On a small tracked robot, the lever of each front track wheel turns in a boss that stands just ahead of the hull's nose. A side plate holds the boss near its outer end only. This part must steady the inner end against the nose.

- Datum: the boss's axis, x forward, z up; y runs outward from the boss's inner end.
- Boss: aluminium, 22 mm outside, 32 mm long. A rubber cap covers y = 0 to 8.
- Side plate: y = 28.5 to 34.5.
- Nose: 2 mm aluminium sheet, folded at (−8, −14) with 4 mm outside radius. Its faces run from there to (−42, 21) and (−53, −82).
- Load: a knock on the track tilts the boss with 45 N m.
- Outdoors, wet and muddy.
- 20 a year.

The tilting moment needs a second support well inboard of the side plate. With its middle at y = 14.5, the stay stands 17 mm from the side plate's middle, so it takes at most 45 / 0.017 = 2.65 kN in its own plane. A flat plate is stiff in that direction.

I cut it from 4 mm 5052, which welds to both neighbours. The outline is drawn taut round an 18 mm radius at the boss and two toes, and the nose's profile is cut out of it, so it sits astride the fold and locates itself in its own plane. Along the boss it can slide, so its inner face is set 12.5 mm from the boss's inner end before it is tacked. Each leg reaches 46 mm along a face. About 80 mm of fillet with a 2 mm throat then carries 2,650 / 160 = 17 MPa on average, and spreads the force over the thin sheet on both sides of the fold. The force acts at the boss, about 26 mm from the weld's middle, which makes a twist of 2,650 × 0.026 = 69 N m. Even if the side plate held back none of it, the toes, 34 mm out on a weld of 60,000 mm⁴, would see 69,000 × 34 / 60,000 = 39 MPa more. That is 56 MPa at most, about half of what shears a fillet of 5356 filler. The toes are rounded at 4 mm. The 22.2 mm hole slips over the boss and leaves at least 4.4 mm of plate round it for the weld.

The model, in CadQuery:

```python
"""Boss stay. Sits astride the nose's fold. The origin lies on the boss's axis; X points forward, Y up (the brief's z) and Z along the boss, from the brief's y = 12.5 to 16.5."""

import math
import cadquery as cq

SHEET, BEND_R = 2, 2
CHIN_X = 220
HOOD_X = 251
FLOOR_Z, LIP_Z, HOOD_Z = 62, 92, 195
NOSE = (285, 160)
LIP = (CHIN_X + (NOSE[0] - CHIN_X) * (LIP_Z - FLOOR_Z) / (NOSE[1] - FLOOR_Z), LIP_Z)
NOSE_LINE = [LIP, NOSE, (HOOD_X, HOOD_Z)]
BOGIE_BOSS_D = 22
BOGIE_PAD_D = 36
LEVER_AT = (293, 174)
STAY_T = 4
STAY_LEG = 42
STAY_TOE = 4


def polar(radius, angle):
    return radius * math.cos(math.radians(angle)), radius * math.sin(math.radians(angle))


def web(*discs):
    """The outline drawn taut round discs (x, y, radius), given anticlockwise."""
    angles = [math.degrees(math.atan2(b[1] - a[1], b[0] - a[0]) - math.acos((a[2] - b[2]) / math.dist(a[:2], b[:2]))) for a, b in zip(discs, discs[1:] + discs[:1])]
    outline = cq.Workplane("XY")
    for k, (x, y, radius) in enumerate(discs):
        start, end = angles[k - 1], angles[k - 1] + (angles[k] - angles[k - 1]) % 360
        rim = [(x + dx, y + dy) for dx, dy in (polar(radius, t) for t in (start, (start + end) / 2, end))]
        outline = outline.lineTo(*rim[0]) if k else outline.moveTo(*rim[0])
        outline = outline.threePointArc(rim[1], rim[2])
    return outline.close()


chin, fold, hood = (cq.Vector(*corner) - cq.Vector(*LEVER_AT) for corner in NOSE_LINE)
toes = [fold + (end - fold).normalized() * STAY_LEG for end in (hood, chin)]
nose = (
    cq.Workplane("XY")
    .polyline([(chin.x, chin.y), (fold.x, fold.y), (hood.x, hood.y)])
    .close()
    .extrude(STAY_T)
    .edges("|Z")
    .edges(">X")
    .fillet(BEND_R + SHEET)
)
stay = (
    web((0, 0, BOGIE_PAD_D / 2), *[(toe.x, toe.y, STAY_TOE) for toe in toes])
    .extrude(STAY_T)
    .cut(nose)
    .cut(cq.Workplane("XY").circle((BOGIE_BOSS_D + 0.2) / 2).extrude(STAY_T))
)

result = stay
```
